The open top of a welded steel equipment tub needs a frame that gives its lid a flat sealing face and holds the covers beside it. With x forward and y from mid-width, the tub's 3 mm sides have their outer faces at y = ±188 mm, and its end walls finish at x = -343.5 and 525; the lid covers 868 × 376 mm over them. The side covers take M5 screws at y = ±199, five a side, 190 mm apart from x = -295. Equipment up to 326 mm wide must lift out through the top, the tub must stay dry to IP67 outdoors, and 300 are needed a year.

The sealing face must be flat and unbroken, so the frame is one laser-cut 3 mm plate in S235, which welds to the tub. Strips joined at the corners would put four seams under the gasket.

The opening is 819 × 330 mm with 10 mm corners. That passes the 326 mm equipment and leaves a land 23 mm wide along the sides and about 25 at the ends. Eighteen 7 mm holes take closed M5 rivet nuts for the lid, at most 145 mm apart. They lie 14 mm outside the opening, so there is room for foam between screw and dry space, and the nuts' bodies still clear the tub's sides by 2.5 mm.

Along each side the plate runs out to y = ±207. The covers' 5.5 mm holes therefore lie outside the tub's wall and cannot let water in.

CAD program (FreeCAD, mm):

```python
"""Rim."""

import math
import FreeCAD as App
import Part
from FreeCAD import Vector

WALL = 3
GASKET_GAP = 1.5
CLEAR = {3: 3.4, 4: 4.5, 5: 5.5, 6: 6.6, 8: 9, 10: 11, 12: 13}
RIVET_BODY = 7


def polar(origin, length, angle):
    return (origin[0] + length * math.cos(math.radians(angle)), origin[1] + length * math.sin(math.radians(angle)))


HULL_Y = 188
LID_Z = 461
RIM_Z = LID_Z - WALL - GASKET_GAP
TUB_Z = RIM_Z - WALL
NOSE_X = 525
BEAK, TAIL_SLOPE = (-420, 321), 60
TAIL_LENGTH = (TUB_Z - BEAK[1]) / math.sin(math.radians(TAIL_SLOPE))
TAIL_TOP = polar(BEAK, TAIL_LENGTH, TAIL_SLOPE)
RIM_Y, RIM_EARS, HATCH_X, HATCH_Y = 207, (-322, 492), (-319, 500), 165
LID_PAIR_Y = 36
LID_SCREWS = [(x, y) for x in range(-310, 501, 135) for y in (-179, 179)] + [(x, y) for x in (-333, 514) for y in (-LID_PAIR_Y, LID_PAIR_Y)]
SHOULDER_SCREWS = [(x, 199) for x in range(-295, 466, 190)]


def outline(points):
    """A flat face through the corners (x, y) or (x, y, radius)."""
    corners = []
    for before, corner, after in zip(points[-1:] + points[:-1], points, points[1:] + points[:1]):
        here = Vector(corner[0], corner[1], 0)
        if len(corner) < 3 or not corner[2]:
            corners.append((here, None, here))
            continue
        a = (Vector(before[0], before[1], 0) - here).normalize()
        b = (Vector(after[0], after[1], 0) - here).normalize()
        half = math.acos(a.dot(b)) / 2
        leg, crown = corner[2] / math.tan(half), corner[2] / math.sin(half) - corner[2]
        corners.append((here + a * leg, here + (a + b).normalize() * crown, here + b * leg))
    edges = []
    for (start, middle, end), following in zip(corners, corners[1:] + corners[:1]):
        if middle is not None:
            edges.append(Part.Arc(start, middle, end).toShape())
        if (end - following[0]).Length > 1e-6:
            edges.append(Part.LineSegment(end, following[0]).toShape())
    return Part.Face(Part.Wire(edges))


def holes(places, d):
    """Cylinders for round holes through the rim."""
    return [Part.makeCylinder(d / 2, WALL + 2, Vector(x, y, -1)) for x, y in places]


def hatch():
    return outline([(x, y, 10) for x, y in [(HATCH_X[0], -HATCH_Y), (HATCH_X[1], -HATCH_Y), (HATCH_X[1], HATCH_Y), (HATCH_X[0], HATCH_Y)]])


left = [(NOSE_X, HULL_Y), (RIM_EARS[1], HULL_Y, 3), (RIM_EARS[1], RIM_Y, 3), (RIM_EARS[0], RIM_Y, 3), (RIM_EARS[0], HULL_Y, 3), (TAIL_TOP[0], HULL_Y)]
rim = outline(left + [(p[0], -p[1], *p[2:]) for p in reversed(left)]).extrude(Vector(0, 0, WALL))
opening = hatch().extrude(Vector(0, 0, WALL + 2))
opening.translate(Vector(0, 0, -1))
rim = rim.cut(opening)
rim = rim.cut(holes(LID_SCREWS, RIVET_BODY))
rim = rim.cut(holes([(x, s * y) for x, y in SHOULDER_SCREWS for s in (-1, 1)], CLEAR[5]))

result = rim
Part.show(result)
```
